We need the hopper of a seed-spreading drone. It holds 8 kg of grass seed (0.4 kg/l) and lets it run out below. Datum: middle of its top, z up, tail +x.

The deck above takes M4 screws at (±54.4, ±204.2), (±149.6, ±149.2) and (0, ±98). Four 28 mm leg sockets hang from it at (±65, ±138), 41 deep. So do two battery packs on a tray: x -82 to 110, |y| to 78, 80 deep. They slide out to the tail, where their leads hang. The deck lies 3.6 above the hopper; in the gap two foam gaskets, 206 x 86 outside and 8 wide, centred at (0, ±147), close the openings round the sockets.

The 20 mm legs lean 24° and leave the walls at (±65, ±225, -192), in collars with M4 screws at 46 x 26. A filler frame at x = -234 has a 55 x 159 throat and M4 at ±22, ±91.

The spreader's pipe, bore 60.5, seats at z = -526, with M3 screws at z = -518, at 0° and ±90°. In 6 g landings each collar pushes with 490 N. Rain, sun, washing. 50 a year.

Eight kilos need 20 litres in a closed funnel with a pocket for the packs. At 50 a year that points to rotational moulding in HDPE: one cheap mould, no core, and a plastic that stands knocks and washing, and in a UV-stabilised grade the sun.

The process wants an even wall, here 3 mm, and edges rounded to 7 mm. The mould parts toward nose and tail. The battery bay therefore opens to the tail with 2° of draft, and the V-shaped cleft for the leads widens the same way.

Below a 110 mm upright band the walls fall at 58° from level, well above the 35 to 40° at which grass seed piles up. The collars' 490 N needs a drop test.

To the brim the hopper takes about 54 litres, or 22 kg of seed, 14 kg over its load. A ridge inside the nose wall, 180 mm below the top, therefore shows when to stop: levelled seed that just reaches it weighs 8 kg. It is 100 mm long and is seen through the filler. A rib in the mould forms it, as a groove 3 mm deep in the outside, so the wall stays even and the mould still parts toward the nose. The ridge's upper side is flat enough to keep back a few grains.

Openings are cut after moulding: two of 190 x 70 for the leg sockets, one for the filler, four of 30 mm for the legs, and the spout's end. HDPE holds no fine thread, so the M4 screws get 6 mm holes for rivet nuts, and the spout gets holes for M3 inserts.

The part in CadQuery (millimetres):

```python
"""Hopper."""

from math import atan, cos, radians, sin, tan
import cadquery as cq

INSERT_D = {3: 4, 4: 5}  # holes for heat-set inserts
COS30 = cos(radians(30))
RIM_Z, HOPPER_R, BAND_H, TAPER_H, NECK_R = 645, 323, 110, 399, 30
HOPPER_WALL, HOPPER_EDGE = 3, 7  # corners rounded for the rotational mould
TAPER = atan((HOPPER_R - NECK_R) * COS30 / TAPER_H)
SPOUT_D, SPOUT_L = 60, 17
SPOUT_END = -BAND_H - TAPER_H - SPOUT_L
CLEFT_X, CLEFT_ANGLE, CLEFT_R = 36, 31, 12
BAY_X, BAY_W, BAY_DEPTH, BAY_R, BAY_DRAFT = -95, 164, 90, 12, 2  # battery bay, sized at its blind end
HAND_HOLE, HAND_HOLE_Y, HAND_HOLE_R = (190, 70), 147, 20  # under the deck
FILLER_X, FILLER, FILLER_R = -234, (56, 160), 12
LINE_Z, LINE_L, LINE_R, LINE_EDGE, LINE_OUT = -180, 100, 8, 6, 6  # fill line for 8 kg of levelled seed: a groove outside, a ridge inside
FILLER_SCREWS = [(x, y) for x in (-22, 22) for y in (-91, 91)]
WALL_NUT_HEAD = 7  # flush rivet nuts, set from outside, take the collars and the filler
RIVET_NUT_D = 6
RIM_BOLTS = [(204 * cos(radians(a)) - t * sin(radians(a)), 204 * sin(radians(a)) + t * cos(radians(a))) for a in (60, 120, 240, 300) for t in (-55, 55)]
BAY_BOLT_Y = 98  # two bolts carry the walls of the battery bay and keep the gaskets' inner sides shut
DECK_BOLTS = RIM_BOLTS + [(0, -BAY_BOLT_Y), (0, BAY_BOLT_Y)]
LEG_X = 65
SPLAY = 24
SKID_Y = 420
FOAM_D = 32
SKID_Z = FOAM_D / 2
COLLAR_SCREWS = [(x, y) for x in (-23, 23) for y in (-13, 13)]
LEG_HOLE_D = 30
SPREADER_Z = 70
PIPE_D = 66
SPOUT_SCREW_Z, SPOUT_SCREW_ANGLES = 57, (0, 90, 270)

# foot and direction of each leg, measured from the rim
LEGS = [
    (cq.Vector(x, side * SKID_Y, SKID_Z - RIM_Z), cq.Vector(0, -side * sin(radians(SPLAY)), cos(radians(SPLAY))))
    for side in (-1, 1)
    for x in (LEG_X, -LEG_X)
]


def wall_crossing(foot, way):
    """Where a leg's axis leaves the funnel: z out of the wall, x level."""
    a = radians(60 if foot.x > 0 else 120) * (1 if foot.y > 0 else -1)
    normal = cq.Vector(cos(a) * cos(TAPER), sin(a) * cos(TAPER), -sin(TAPER))
    knee = cq.Vector(HOPPER_R * COS30 * cos(a), HOPPER_R * COS30 * sin(a), -BAND_H)
    crossing = foot + way * ((knee - foot).dot(normal) / way.dot(normal))
    return cq.Plane(crossing, (-sin(a), cos(a), 0), normal)


def is_sharp(edge, solid):
    """Whether the two faces at an edge meet at an angle."""
    a, b = edge.ancestors(solid, "Face").Faces()
    middle = edge.positionAt(0.5)
    return a.normalAt(middle).getAngle(b.normalAt(middle)) > radians(5)


def hopper_form(inset=0, spout_end=SPOUT_END):
    """The hopper's outside, or with an inset its room."""
    apothem, knee, neck = HOPPER_R * COS30 - inset, inset * tan(TAPER / 2) - BAND_H, -BAND_H - TAPER_H - 5
    half = radians(CLEFT_ANGLE)
    apex = CLEFT_X - inset / sin(half)
    body = (
        cq.Workplane("XY", origin=(0, 0, neck))
        .polygon(6, 2 * (apothem - (knee - neck) * tan(TAPER)) / COS30)
        .workplane(offset=knee - neck)
        .polygon(6, 2 * apothem / COS30)
        .workplane(offset=-inset - knee)
        .polygon(6, 2 * apothem / COS30)
        .loft(ruled=True)
        .rotate((0, 0, 0), (0, 0, 1), 30)
    )
    cleft = (
        cq.Workplane("XY")
        .polyline([(apex, 0), (apex + HOPPER_R, -HOPPER_R * tan(half)), (apex + HOPPER_R, HOPPER_R * tan(half))])
        .close()
        .extrude(neck)
        .edges("|Z")
        .edges("<X")
        .fillet(CLEFT_R + inset)
    )
    spread = inset + 2 * HOPPER_R * tan(radians(BAY_DRAFT))
    bay = (
        cq.Workplane("YZ", origin=(BAY_X - inset, 0, 0))
        .rect(BAY_W + 2 * inset, 2 * (BAY_DEPTH + inset))
        .workplane(offset=2 * HOPPER_R)
        .rect(BAY_W + 2 * spread, 2 * (BAY_DEPTH + spread))
        .loft(ruled=True)
        .edges()
        .filter(lambda e: e.Center().z < BAY_DEPTH / 2 and e.Center().x < HOPPER_R)
        .fillet(BAY_R + inset)
    )
    form = body.cut(cleft).cut(bay)
    solid = form.val()
    form = (
        form.edges()
        .filter(lambda e: e.Center().z > neck + 1 and is_sharp(e, solid))
        .fillet(HOPPER_EDGE - inset)
    )
    line_x = -HOPPER_R * COS30 - (LINE_Z + BAND_H) * tan(TAPER) - LINE_OUT
    fill_line = (
        cq.Workplane("XZ", origin=(line_x, 0, LINE_Z))
        .cylinder(LINE_L + 2 * inset, LINE_R + inset)
        .edges("%CIRCLE")
        .fillet(LINE_EDGE + inset)
    )
    spout = (
        cq.Workplane("XY", origin=(0, 0, spout_end))
        .circle(SPOUT_D / 2 - inset)
        .extrude(neck + 20 - spout_end)
    )
    return form.cut(fill_line).union(spout)


hopper = hopper_form().cut(hopper_form(HOPPER_WALL, SPOUT_END - 1))

hand_holes = (
    cq.Workplane("XY")
    .pushPoints([(0, -HAND_HOLE_Y), (0, HAND_HOLE_Y)])
    .rect(*HAND_HOLE)
    .extrude(-HOPPER_WALL - 1)
    .edges("|Z")
    .fillet(HAND_HOLE_R)
)
filler_hole = (
    cq.Workplane("XY", origin=(FILLER_X, 0, 0))
    .rect(*FILLER)
    .extrude(-HOPPER_WALL - 1)
    .edges("|Z")
    .fillet(FILLER_R)
)
deck_bolts = cq.Workplane("XY").pushPoints(DECK_BOLTS).circle(RIVET_NUT_D / 2).extrude(-HOPPER_WALL - 1)
hopper = hopper.cut(hand_holes).cut(filler_hole).cut(deck_bolts)

for foot, way in LEGS:
    wall = wall_crossing(foot, way)
    leg_in_wall = wall.toLocalCoords(wall.origin + way)
    depth = -HOPPER_WALL / 2  # the hole is centred on the leg's axis at half the wall
    hopper = (
        hopper.copyWorkplane(cq.Workplane(wall))
        .pushPoints([(leg_in_wall.x * depth / leg_in_wall.z, leg_in_wall.y * depth / leg_in_wall.z)])
        .hole(LEG_HOLE_D, HOPPER_WALL + 1)
        .copyWorkplane(cq.Workplane(wall))
        .pushPoints(COLLAR_SCREWS)
        .cskHole(RIVET_NUT_D, WALL_NUT_HEAD, 90, HOPPER_WALL + 1)
    )

hopper = (
    hopper.copyWorkplane(cq.Workplane("XY", origin=(FILLER_X, 0, 0)))
    .pushPoints(FILLER_SCREWS)
    .cskHole(RIVET_NUT_D, WALL_NUT_HEAD, 90, HOPPER_WALL + 1)
)

spout_screw = (
    cq.Workplane("YZ", origin=(PIPE_D / 2, 0, SPREADER_Z + SPOUT_SCREW_Z - RIM_Z))
    .circle(INSERT_D[3] / 2)
    .extrude(-8)
)
for a in SPOUT_SCREW_ANGLES:
    hopper = hopper.cut(spout_screw.rotate((0, 0, 0), (0, 0, 1), a))

result = hopper
```
